The electronics box of a small racing drone needs a lid that also carries the battery bay.

Datum: craft centre, x to the tail, underside at z = 0; positions mirrored about y = 0.
- Below: walls with screw holes at (-25.8,18), (7.5,20.7), (37.5,11), and a tail block with holes at (44.7,6) and a step rising at x = 48.5. The screws are 2 mm countersunk, 7 mm long, and need 5 mm in the plastic.
- Above: a cover, screwed from below at (-13.5,16.7) and (16.5,16.7). It passes on its share of a 40 N pull, up or down.
- Side plates, 2 mm thick, with tabs 5.6 mm wide and 1.4 mm deep at x = 0 and 18, y = 20.5.
- Ahead: a bridge, level with the underside up to x = -30, then chamfered 1 mm down; a camera foot 16 mm wide, ending at x = -28.7.
- A ten-wire lead, 10 mm wide, rises between x = -23 and 2. The electronics need air.
- 20,000 a year.

With everything screwed on from above or below, a flat routed sheet does the job. I use 1.5 mm phenolic laminate: it hides the 1.4 mm tabs, and a 7 mm screw still has 5.5 mm in the plastic.

The eight screws into walls and tail block are countersunk from above, so nothing stands up under the bay. The cover's four holes are plain, as those screws come from below.

Each side plate's tabs drop into two round-ended slots 2.2 mm wide. A cutter leaves such ends by itself, and they are long enough to clear the tabs' square corners.

The front corners reach to x = -29.8, over the bridge's chamfer without resting on it, which puts the edge 4 mm ahead of the front screws' centres. Between them the edge steps back to -28.5 to clear the camera foot. The rear edge stops at 48.3, just short of the tail block's step.

A 44 x 22 mm window passes the lead and air, and a second one measures 12 x 14 mm.

The model, in CadQuery:

```python
"""Top plate."""

import cadquery as cq

SIDES = (-1, 1)


def pairs(*points):
    """Each point, and its twin on the other side of the centre line."""
    return [(x, side * y) for x, y in points for side in SIDES]


def both_halves(points):
    return [*points, *[(x, -y) for x, y in reversed(points)]]


def shifted(points, dx):
    return [(x + dx, y) for x, y in points]


def window(length, width, x):
    """A cutter with round corners, on the centre line."""
    return (
        cq.Workplane("XY")
        .box(length, width, SHEET, centered=(True, True, False))
        .edges("|Z")
        .fillet(3)
        .translate((x, 0, 0))
    )


CLEAR = 2.2
SINK = 4
EDGE = 4  # 2 d, from the front screws' centres to the front edge; the other countersunk screws have 3.4 to 3.6
SHEET = 1.5
WALL_BOSSES, WALL_END_BOSS = [(-25.8, 18), (7.5, 20.7)], (37.5, 11)
SIDE_Y, SIDE_T, TAB_PLAY = 19.5, 2, 0.2
FLOOR_TABS = (0, 18)
TAB = 5.6
COVER_FEET = [(-13.5, 16.7), (16.5, 16.7)]
TAIL_X = 42
TAIL_STEP_SCREWS = pairs((2.7, 6))
TOP_SCREWS = [*pairs(*WALL_BOSSES, WALL_END_BOSS), *shifted(TAIL_STEP_SCREWS, TAIL_X)]

x, y = WALL_BOSSES[0]
corner = [(-28.5, 10), (x - EDGE, 13), (x - EDGE, y + EDGE - 0.2)]  # it reaches over the bridge's chamfer, to keep 2 d round its screw
points = both_halves([*corner, (-6, 23.2), (-4.5, 26), (4, 26), (5.5, 24), (21.5, 25.2), (43, 11.5), (48.3, 11.5)])
outline = cq.Sketch().polygon([points[0], *reversed(points)]).vertices().fillet(1.2)

plate = (
    cq.Workplane("XY")
    .placeSketch(outline)
    .extrude(SHEET)
    .cut(window(44, 22, -3))  # for the flight board's leads and for air
    .cut(window(12, 14, 30))
    .faces(">Z")
    .workplane(origin=(0, 0, 0))
    .pushPoints(pairs(*[(x, SIDE_Y + SIDE_T / 2) for x in FLOOR_TABS]))
    .slot2D(TAB - 0.5 + SIDE_T + TAB_PLAY, SIDE_T + TAB_PLAY)
    .cutThruAll()
    .pushPoints(TOP_SCREWS)
    .cskHole(CLEAR, SINK, 90)
    .pushPoints(pairs(*COVER_FEET))
    .hole(CLEAR)
)

result = plate
```
